Two of these carry the cylinder of a sausage stuffer, one on each side, so 6,000 a year. They stay on the cylinder for good. Datum: the stud's axis; y to the rear, z up, with the cylinder upright.

- Stud: a round head 16 mm in diameter, standing 10 mm in from the frame's flat inner face. It carries the cylinder and is its pivot.
- Cylinder: 304 steel, 60 mm outside radius, its axis 71 mm from the frame's face.
- Stop: a fixed pin 7.1 mm in diameter and 10 mm long, at y = 35.0, z = -1.1 on the frame. The cylinder's mouth swings back, and the bracket must come to rest on this pin at 45 degrees.
- From there the user lifts the cylinder away along its own axis, without tools.

With the nozzle blocked, each bracket passes 2.15 kN down onto its stud. It is washed daily together with the cylinder.

Lifting off along the cylinder's axis means a slot that opens downward, with its closed end on the stud. It is 16.4 mm wide for the 16 mm head, with a flared mouth to find the stud.

The bracket is a hat section in 304, 2 mm thick, laser-cut and folded, TIG-welded to the cylinder. Its web runs 0.5 mm from the frame. The two brims are angled to lie against the 60 mm radius at 28 degrees each side, which gives flat lands for the weld.

Tilted by 45 degrees, the stop pin's centre lies 25.5 mm behind and 24 mm above the stud in the cylinder's own frame. Less the pin's radius, the rear leg's face must be 22 mm back, so the hat is 44 mm wide. It must also reach past 24 mm up; it ends at 28 mm.

That leaves 19.8 mm of metal over the slot. Bearing on the stud is 2,150 / (16 x 2) = 67 MPa.

CAD program (FreeCAD, mm):

```python
"""Lower bracket."""

from math import cos, radians, sin
import FreeCAD as App
import Part
from FreeCAD import Vector

SPAN = 142
INSIDE = SPAN / 2
BORE = 117
WALL = 1.5
BRACKET_T, BRACKET_W, BRACKET_PLAY, BRIM_ANGLE, BRIM_PAST = 2, 44, 0.5, 28, 2  # each brim touches the wall at this angle and runs on so far
SLOT_W = 16.4
SLOT_LEAD = 2.5
LOWER_BRACKET = (-18, 28)
BRACKET_X = INSIDE - BRACKET_PLAY


def polar(r, angle):
    return r * cos(radians(angle)), r * sin(radians(angle))


def lower_slot():
    """Opens downward, along the legs that lean on the stop pins: the weight keeps the tilted cylinder on its studs, and it lifts straight off."""
    r, mouth = SLOT_W / 2, LOWER_BRACKET[0]
    x = -BRACKET_W
    sides = Part.makePolygon([
        Vector(x, r, 0),
        Vector(x, r, mouth + SLOT_LEAD),
        Vector(x, r + SLOT_LEAD, mouth),
        Vector(x, -r - SLOT_LEAD, mouth),
        Vector(x, -r, mouth + SLOT_LEAD),
        Vector(x, -r, 0),
    ])
    top = Part.Arc(Vector(x, -r, 0), Vector(x, 0, r), Vector(x, r, 0)).toShape()
    return Part.Face(Part.Wire(sides.Edges + [top])).extrude(Vector(2 * BRACKET_W, 0, 0))


def brim(out):
    """Corner at the leg, and tip, of a bracket's rear brim: on its underside (out = 0) or its outer face (out = BRACKET_T)."""
    touch = Vector(*polar(BORE / 2 + WALL + out, BRIM_ANGLE), 0) - Vector(BRACKET_X, 0, 0)
    along = Vector(*polar(1, BRIM_ANGLE + 90), 0)
    corner = touch + along * ((BRACKET_W / 2 - BRACKET_T + out - touch.y) / along.y)
    tip = touch + along * BRIM_PAST
    return (corner.x, corner.y), (tip.x, tip.y)


heights = LOWER_BRACKET

t, w = BRACKET_T, BRACKET_W / 2
(heel, under), (root, tip) = brim(0), brim(t)
half = [(0, w), root, tip, under, heel, (-t, w - t)]
outline = half + [(x, -y) for x, y in half[::-1]]
profile = Part.makePolygon([Vector(x, y, heights[0]) for x, y in outline + outline[:1]])
bracket = Part.Face(profile).extrude(Vector(0, 0, heights[1] - heights[0]))

# round the bends, inside and out
middle = (heights[0] + heights[1]) / 2
for (x, y), radius in [((0, w), 2 * t), (root, t), (heel, 2 * t), ((-t, w - t), t)]:
    for s in (1, -1):
        bend = Vector(x, s * y, middle)
        edge = min(bracket.Edges, key=lambda e: e.CenterOfMass.distanceToPoint(bend))
        bracket = bracket.makeFillet(radius, [edge])

result = bracket.cut(lower_slot())
Part.show(result)
```
